The last shaft of a toy car's wheel drive: it takes torque from a small gear and carries a wheel at its free end. x is measured along it from the car's middle.

- Driver: 10 teeth, module 0.5, shift +0.3, axis 9.7 mm away, teeth from x 25.7 to 29.9. Reduction 10:29.
- Another gear on the same axis ends at x 26.4.
- Two greased half-round seats: 7.6 mm bore at x 30.15 to 31.65, and 7.35 mm at 43.5 to 45.
- Wheel hub: round bore of 7.1 mm or more from x 45.3, then a hexagon socket, 6 mm across flats, from 52.8 to 60.8. A 2.3 mm tapping screw enters 6.5 mm there.
- A child leaning on the car puts 31 N on the wheel, up to 7.6 mm either side of x 58.8.
- Peak torque 0.06 N m; the wheel may also be pulled outward.
- Needed: 800,000 a year.

Gear, journals and hexagon are one acetal moulding, so nothing has to be pressed or pinned together, and acetal runs well in greased plastic seats.

The 29-tooth gear is 3.3 mm wide and ends 0.25 mm before the inner seat. Its face takes the pull when someone tugs at the wheel.

The shaft tapers by 0.6° a side, from 7.5 mm at the gear to 7 mm at the hexagon, which suits the two sizes of seat. All of the outside can then lie in one half of the mould, and the journals have no seam to wear the seats.

With the load at its furthest, the shaft bends most at the outer seat's edge: 31 N x 21.4 mm over a section modulus of 36 mm³ is 18 MPa, well within acetal's strength.

It is cored from both ends to the middle, starting at 1.84 mm. The outer hole takes the wheel's screw, and both keep the thick shaft from sinking as it cools.

The part in build123d (millimetres):

```python
"""Output shaft. z runs along it toward the wheel, from the gear's inner face at x 26.6."""

import functools
import math
from build123d import *

WHEEL_X = 58.8                      # middle of a wheel
DRAFT = 0.7
LEAST_DRAFT = 0.6
PILOT_D = 1.84
MODULE = 0.5
SHIFT = 0.3
PAIR = (10, 29)                     # each of the three stages
OUTPUT_X, OUTPUT_W, OUTPUT_D, HEX_AF, HEX_L = 26.6, 3.3, 7, 6, 8
HEX_END = 2


def slope(degrees):
    return math.tan(math.radians(degrees))


def post(at, d, z0, z1, draft=DRAFT):
    """A boss or cored hole along z: d across at z0, widening toward z1."""
    plane, length = Plane((*at, z0), z_dir=(0, 0, z1 - z0)), abs(z1 - z0)
    return Solid.make_cone(d / 2, d / 2 + length * slope(draft), length, plane) if draft else Solid.make_cylinder(d / 2, length, plane)


def pilot(at, mouth, floor, d=PILOT_D):
    """The cored hole for a tapping screw, from its mouth to its floor along z."""
    return post(at, d, mouth, floor, -LEAST_DRAFT)


def polar(r, degrees):
    return r * math.cos(math.radians(degrees)), r * math.sin(math.radians(degrees))


def teeth(count, module, shift=0.0, thin=0.06, form=None):
    """The outline of an involute gear, with a tooth on +x. thin: its share of the backlash. form: of stub teeth, whose feet keep their full thickness."""
    degrees, addendum, dedendum = form or (20, 0.85 if shift > 0 else 1, 1.3)
    pitch, pressure = count * module / 2, math.radians(degrees)
    base, root, tip = pitch * math.cos(pressure), pitch + (shift - dedendum) * module, pitch + (shift + addendum) * module
    involute = lambda angle: math.tan(angle) - angle
    half = lambda r: math.degrees((module * (math.pi / 2 + 2 * shift * math.tan(pressure)) - thin) / (2 * pitch) + involute(pressure) - involute(math.acos(min(base / r, 1))))
    foot, edges = max(base, root), []
    sole = half(foot) * (foot / root if form else 1)
    for k in range(count):
        a, flank = 360 * k / count, (foot, (foot + tip) / 2, tip)
        up, down = [polar(r, a - half(r)) for r in flank], [polar(r, a + half(r)) for r in flank[::-1]]
        gap = [down[-1], polar(root, a + sole), polar(root, a + 360 / count - sole), polar(foot, a + 360 / count - half(foot))]
        gap = gap if root < base else gap[::3]
        edges += [Edge.make_three_point_arc(*up), Edge.make_line(up[-1], down[0]), Edge.make_three_point_arc(*down), *(Edge.make_line(p, q) for p, q in zip(gap, gap[1:]))]
    return Face(Wire(edges))


@functools.cache
def make_output_shaft():
    end = WHEEL_X + HEX_END - OUTPUT_X
    with BuildPart() as shaft:
        extrude(teeth(PAIR[1], MODULE, -SHIFT), amount=OUTPUT_W, dir=(0, 0, 1))
        add(post((0, 0), OUTPUT_D, end - HEX_L, 1, LEAST_DRAFT))
        with BuildSketch(Plane.XY.offset(end - HEX_L)):
            RegularPolygon(HEX_AF / 2, 6, major_radius=False)
        extrude(amount=HEX_L, taper=LEAST_DRAFT)
        chamfer(shaft.edges().group_by(Axis.Z)[-1], 0.4)
        add([pilot((0, 0), face, end / 2) for face in (0, end)], mode=Mode.SUBTRACT)      # cored from both ends
    return shaft.part


result = make_output_shaft()
```
